- When a robot of about 2 t is lifted off its bed plate and put back, it must stand within 2.5 mm of its old place. This part sees to that at two of the twelve anchor bolts, which lie 800 mm apart.
- The robot's cast-iron foot has a 45 mm bore, 20 mm deep from its underside, around each of these two bolts. Above it the bolt hole is 28 mm wide.
- The bolt is an M24, screwed into the bed plate.
- The bolts' clamping force holds the robot. This part takes only the nudges while the robot is lined up.
- It must stay in the foot when the robot is lifted, and mustn't stand out below it.
- Oil and wash water collect under the foot.
- 600 a year.

The 28 mm hole alone lets the foot shift by 4 mm around an M24 bolt. A bore of 26 mm cuts that to 2 mm, inside the 2.5 mm asked, and still lets the bolt drop in without a fight.

The outside is 45.05 mm for the 45 mm seat. That 0.05 mm of interference holds the sleeve in the foot when the robot is lifted. At 20 mm long it would fill the seat and end flush with the underside, with nothing to spare: if sleeve and seat were each 0.2 mm out, it would stand out by 0.4 mm and hold the foot off the bed plate. So it is 19.5 mm long and is pressed in against the seat's floor. It then ends 0.5 mm inside the underside, and still 0.1 mm inside with both sizes out like that.

It is a plain ring, so I turn it from C45 bar, which won't bruise easily when a bolt knocks against it. All four edges have a 1 mm chamfer: the outer ones start the press fit, the inner ones lead the bolt. Zinc plating protects it from the water under the foot.

The model, in FreeCAD:

```python
"""Guide sleeve."""

import FreeCAD as App
import Part
from FreeCAD import Vector

PRESS = 0.05

# from 0.5 inside the foot's underside to the seat's floor
start, end = 0.5, 20
outside = 45 + PRESS
inside = 26
lead = 1

base = Vector(0, 0, start)
piece = Part.makeCylinder(outside / 2, end - start, base)
piece = piece.cut(Part.makeCylinder(inside / 2, end - start, base))

# each corner chamfered, outside and inside
corners = [e for e in piece.Edges if isinstance(e.Curve, Part.Circle)]
result = piece.makeChamfer(lead, corners)
Part.show(result)
```
